- Job: end wall of a dust trap in a furnace's vacuum line, where the pipe comes in.
- Datum: the pipe's axis, which is also the trap's.
- Trap body: folded from 4 mm stainless sheet to a 200 x 200 mm box, with its corners cut off by 30 mm at 45°. The wall is welded to its end.
- Pipe: stainless, 130 mm outside, 124 mm inside. It passes through the wall, ends flush with the inner face and is welded to it.
- A filter basket's rim, 139 mm across, lies on the inner face round the pipe.
- Load: 1 bar from outside.
- Graphite dust inside; joints must be vacuum-tight.
- Three a year.

Body and pipe are stainless, so the wall is 304 as well and welds to both. It is a flat plate, laser-cut, with an outline that follows the body's outside.

I choose 6 mm. Taken as a whole plate clamped at its edges, without the help of the pipe, it sees 0.31 x 0.1 MPa x 192² / 6² = 32 MPa. It is also thicker than the 4 mm body, so it stays flatter while the pipe is welded in.

The hole is 130.1 mm, a close fit for a tight weld. The pipe is welded from outside, because the basket's rim needs the inner face flat right up to the pipe. There are no other holes that could leak.

The part in FreeCAD (millimetres):

```python
"""Trap inlet."""

import FreeCAD as App
import Part
from FreeCAD import Vector

PORT_PLAY = 0.1
KF125 = dict(tube=130)
TRAP_W = 200
TRAP_CHAMFER = 30
TRAP_T = 4
TRAP_END_T = 6

half = TRAP_W / 2
flat = half - TRAP_CHAMFER
corners = [
    Vector(half, flat, 0),
    Vector(flat, half, 0),
    Vector(-flat, half, 0),
    Vector(-half, flat, 0),
    Vector(-half, -flat, 0),
    Vector(-flat, -half, 0),
    Vector(flat, -half, 0),
    Vector(half, -flat, 0),
]
outline = Part.Face(Part.makePolygon(corners + corners[:1]))
piece = outline.extrude(Vector(0, 0, TRAP_END_T))

# only the upright edges have their centre at mid-thickness
uprights = [e for e in piece.Edges if abs(e.CenterOfMass.z - TRAP_END_T / 2) < 1e-6]
piece = piece.makeFillet(2 * TRAP_T, uprights)

piece = piece.cut(Part.makeCylinder((KF125["tube"] + PORT_PLAY) / 2, TRAP_END_T))

result = piece
Part.show(result)
```
